- The moving half of a telescopic post, through which 40 mm balls climb in a queue. They need a 42 mm bore.
- Datum: top of the fixed guide neck, at the lowest setting.
- Above: glued into a socket of 44.1 mm bore, from 0 to +25.
- Below: slides in a neck (0 to -50) and then in a column of 44.4 mm bore, which goes down past -500.
- A fixed 4 mm screw at -59 on the left side keeps the tube from turning, and must stop it after 150 mm of lift.
- A rubber shoe clamps it from behind, between -26 and -47, against 150 N downward.
- The head above adds a bending moment of up to 5 N m.
- 3,000 a year.

Socket and ball leave one choice of section: 44 mm outside, 42 mm inside, a wall of 1 mm. Drawn 6063 tube comes that way, and needs only facing, a slot and anodising against scuffing.

The length is free, and I settle it at full lift. With 330 mm overall the lower end then still stands 155 mm below the neck's top. The 5 N m become a pair of 5 / 0.155 = 32 N, gentle enough for sliding by hand. In the tube itself they make 3.5 MPa.

A slot 4.2 mm wide is milled through the left wall, with its ends 150.9 mm apart on centres. The screw runs in it as a key and meets its lower end at 150 mm. Below the slot 94 mm of tube stay closed, so the end keeps its shape.

Rising balls come from a wider bore, so the lower edge is opened to 43.4 mm over 2 mm. They would otherwise catch on it.

The part in build123d (millimetres):

```python
"""Inner tube, at the lowest setting. The guide neck's top is at z = 725; x points forward and y to the left."""

from math import atan2, degrees, hypot, radians, sin, tan
from build123d import *

TOP = Plane.XY
SIDE = Plane.XZ
PATH_D = 42  # least bore for the ITTF 40 mm ball
TUBE_D, TUBE_Z, LIFT = 44, (420, 750), 150
COLLAR_SCREW_Z = 666
KEY_SLOT_Z, KEY_SLOT_W = (COLLAR_SCREW_Z - LIFT + 0.1, COLLAR_SCREW_Z + 1), 4.2


def shape(*corners):
    """A sketch through corners (x, y), or (x, y, r) where the corner is rounded."""
    points, runs = [Vector(*c[:2]) for c in corners], []
    for k, (corner, p) in enumerate(zip(corners, points)):
        back, on = (points[k - 1] - p).normalized(), (points[(k + 1) % len(points)] - p).normalized()
        r, half = corner[2] if len(corner) > 2 else 0, radians(back.get_angle(on)) / 2
        runs.append([p + back * (r / tan(half)), p + (back + on).normalized() * (r / sin(half) - r), p + on * (r / tan(half))] if r else [p])
    edges = []
    for run, following in zip(runs, runs[1:] + runs[:1]):
        edges += [Edge.make_three_point_arc(*run)] if len(run) > 1 else []
        edges += [Edge.make_line(run[-1], following[0])] if (run[-1] - following[0]).length > 1e-6 else []
    face = Face(Wire(edges))
    return face if face.normal_at().Z > 0 else shape(*corners[::-1])


def rect(x0, x1, y0, y1, r=0):
    return shape((x0, y0, r), (x1, y0, r), (x1, y1, r), (x0, y1, r))


def centred(at, w, h, r=0):
    return rect(at[0] - w / 2, at[0] + w / 2, at[1] - h / 2, at[1] + h / 2, r)


def slot(a, b, w):
    """A slot whose ends are centred on a and b."""
    return Pos((a[0] + b[0]) / 2, (a[1] + b[1]) / 2) * Rot(Z=degrees(atan2(b[1] - a[1], b[0] - a[0]))) * centred((0, 0), hypot(b[0] - a[0], b[1] - a[1]) + w, w, w / 2)


def pad(sketch, plane, start, end, draft=0, mode=Mode.ADD):
    """Extrudes a sketch from start to end along the plane's normal; with draft it narrows toward the end."""
    solid = extrude(sketch.faces(), amount=abs(end - start), dir=(0, 0, 1), taper=draft, mode=Mode.PRIVATE)
    add(plane.offset(start).location * (solid if end > start else solid.mirror(TOP)), mode=mode)


def pocket(sketch, plane, start, end, draft=0):
    pad(sketch, plane, start, end, draft, Mode.SUBTRACT)


def spin(profile, plane=TOP, mode=Mode.ADD):
    """Revolves corners (radius, height) about the plane's normal."""
    revolve(plane.location * (SIDE.location * shape(*profile)), Axis(plane.origin, plane.z_dir), mode=mode)


r = TUBE_D / 2
with BuildPart() as tube:
    spin([(r - 0.3, TUBE_Z[0]), (r, TUBE_Z[0]), (r, TUBE_Z[1]), (PATH_D / 2, TUBE_Z[1]), (PATH_D / 2, TUBE_Z[0] + 2)])  # the lead-in lets the balls pass
    pocket(slot(*((0, z) for z in KEY_SLOT_Z), KEY_SLOT_W), SIDE, 0, -30)  # the key screw runs here

result = tube.part
```
